An ionizer's emitter points wear and are swapped with tweezers every two to three years. This contact holds one point and feeds it. Distances run inward from its mouth.

- Point: neck 1.8 across from 0 to 0.8; shank 2.0 from 1.2 to 2.2; a ramp down to a 1.6 pilot from 3 to 8, where it must stop. The 2.0 shank also lies outside the neck.
- The point holds against 2 N and comes out below 10 N.
- Plastic carrier: free bore of 3.4 from the mouth to 8, then a 4.0 seat from 8 to 11.
- A resistor lead, bent to an eye with a 1.3 hole, is soldered on at 12.25. Resin covers everything beyond 11, up to 16; none may reach the point.
- 2 µA at up to 20 kV, in air with a trace of ozone.
- 12,000 a year.

The grip has to be springy, light and lasting, so I turn the socket from beryllium copper and plate it with gold against the ozone.

Two crossed slits, 0.5 mm wide and 7.5 mm long, make four tines. Inside the mouth a 1.7 mm bead, 0.8 mm long, sits in the point's neck. Behind it a 2.1 mm recess clears the 2.0 mm shank, so only the bead grips. As the shank passes, each tine moves 0.15 mm, about 0.35% strain at its root, well within this alloy's spring range. The pull-out force depends on friction and has to be tested.

The bore is blind at 8 mm. Its bottom stops the point and keeps resin out. A countersink of 0.3 mm helps the pilot in.

The 4.04 mm collar is 0.04 mm over its seat and is pressed in hot. The tines are 2.8 mm across, so they stay free in the 3.4 mm bore. A 1.2 mm tail takes the eye.

CAD program (CadQuery, mm):

```python
"""Socket. Four spring tines with a bead round a blind bore, a knurled collar that is pressed hot into the holder, and a solder tail."""

import cadquery as cq

SOCKET_BORE, TINE_D, TINE_L, SLIT_W, SLIT_L = 1.7, 2.8, 8, 0.5, 7.5
BEAD_L, RECESS_D, RECESS_L, COUNTERSINK = 0.8, 2.1, 2.6, 0.3  # the recess leaves a bead inside the socket's mouth
COLLAR_D, COLLAR_L, TAIL_D, TAIL_L, LEAD_IN = 4.04, 3, 1.2, 2.5, 0.2  # the collar is knurled

socket = (
    cq.Workplane("XY")
    .circle(TINE_D / 2)
    .extrude(TINE_L)
    .faces(">Z")
    .workplane()
    .circle(COLLAR_D / 2)
    .extrude(COLLAR_L)
    .faces(">Z")
    .edges()
    .chamfer(LEAD_IN)
    .faces(">Z")
    .workplane()
    .circle(TAIL_D / 2)
    .extrude(TAIL_L)
    .faces("<Z")
    .workplane()
    .cskHole(SOCKET_BORE, SOCKET_BORE + 2 * COUNTERSINK, 90, depth=TINE_L)
)

recess = cq.Workplane("XY").workplane(offset=BEAD_L).circle(RECESS_D / 2).extrude(RECESS_L)
slit = cq.Workplane("XY").box(COLLAR_D, SLIT_W, SLIT_L, centered=(True, True, False))

result = socket.cut(recess).cut(slit).cut(slit.rotate((0, 0, 0), (0, 0, 1), 90))
```
